- Clamps a rubber diaphragm's outer edge in a regulator housing without twisting it.
- Datum: the top of the screwed closure that presses this part up, a land from 29 to 33.6 mm in diameter. The closure turns as it is tightened, then stops on the housing.
- Housing: M35 x 1 thread, about 33.9 to 34.1 mm inside its crests, up to 1.2 mm above the datum; then a 34.0 mm bore up to the flat clamping face at 2.7 mm.
- Diaphragm, against that face: web 0.8 mm; outer bead 31.1 to 33.1 mm in diameter and 2 mm high, to be squeezed by about a fifth and held against inward pull. Inside 30 mm the diaphragm must be free to roll.
- Load: the bead's squeeze, and about 70 N down under reverse pressure.
- Water and glycol, -20 to 120 °C, greased at assembly.
- 50,000 a year.

If the closure pressed on the rubber itself, its last turns would drag the bead round. A loose ring between them takes that sliding on its flat, greased back. It is turned from C360 brass.

The 2.7 mm between closure and clamping face sets the heights. The outer part of the ring is 1.1 mm thick, which leaves a 1.6 mm pocket and squeezes the 2 mm bead by 20%. Along the inner edge a lip rises 0.8 mm further, to 1.9 mm, and leaves the web its 0.8 mm. The lip is 31 mm outside, just within the bead, so the bead hooks behind it when the diaphragm pulls inwards.

The outside has to pass up through the housing's thread, whose crests keep it central. At 33.9 mm it would have only 0.02 mm in the tightest thread (33.92 mm), and a ring slightly oversize or tilted would jam there. So the outside is 33.8 mm, with no plus tolerance, which leaves at least 0.12 mm. Even tilted, the ring passes: its 1.1 mm thick outer part measures 33.82 mm from corner to corner. The 30 mm hole clears the rolling fold, and a small chamfer at its upper edge keeps a sharp corner off the rubber.

The part in FreeCAD (millimetres):

```python
"""Clamp ring. Its lip hooks the outer bead; the closure turns on its greased back, so the bead isn't twisted."""

import FreeCAD as App
import Part
from FreeCAD import Vector

BOWL_M = (35, 1)
PLAY = 0.1
CLOSURE_H = 8.5
CLAMP_Z = 11.2
FOLD_D = (22, 30)
WEB_T = 0.8
BEAD_GAP = 1.6
RING_LIP = 0.5


def section(outline):
    """The half section of a turned shape, in the XZ plane."""
    points = [Vector(d / 2, 0, z) for d, z in outline]
    return Part.Face(Part.makePolygon(points + points[:1]))


def turn(outline):
    """A solid of revolution about Z; its ends are flat."""
    ends = [(0, z) for d, z in (outline[-1], outline[0])]
    return section(outline + ends).revolve(Vector(0, 0, 0), Vector(0, 0, 1), 360)


def minor(thread):
    return thread[0] - thread[1]


OUTER_LIP_D = FOLD_D[1] + 2 * RING_LIP
RING_H = CLAMP_Z - WEB_T - CLOSURE_H
LIP_RISE = BEAD_GAP - WEB_T
RING = [(OUTER_LIP_D, RING_H), (OUTER_LIP_D, RING_H - LIP_RISE), (minor(BOWL_M) - 2 * PLAY, RING_H - LIP_RISE), (minor(BOWL_M) - 2 * PLAY, 0)]  # no plus tolerance outside: the tightest thread's crests are at 33.92
RING_HOLE = [(FOLD_D[1] + 0.4, RING_H), (FOLD_D[1], RING_H - 0.2), (FOLD_D[1], 0)]

ring = turn(RING).cut(turn(RING_HOLE))

result = ring.removeSplitter()
Part.show(result)
```
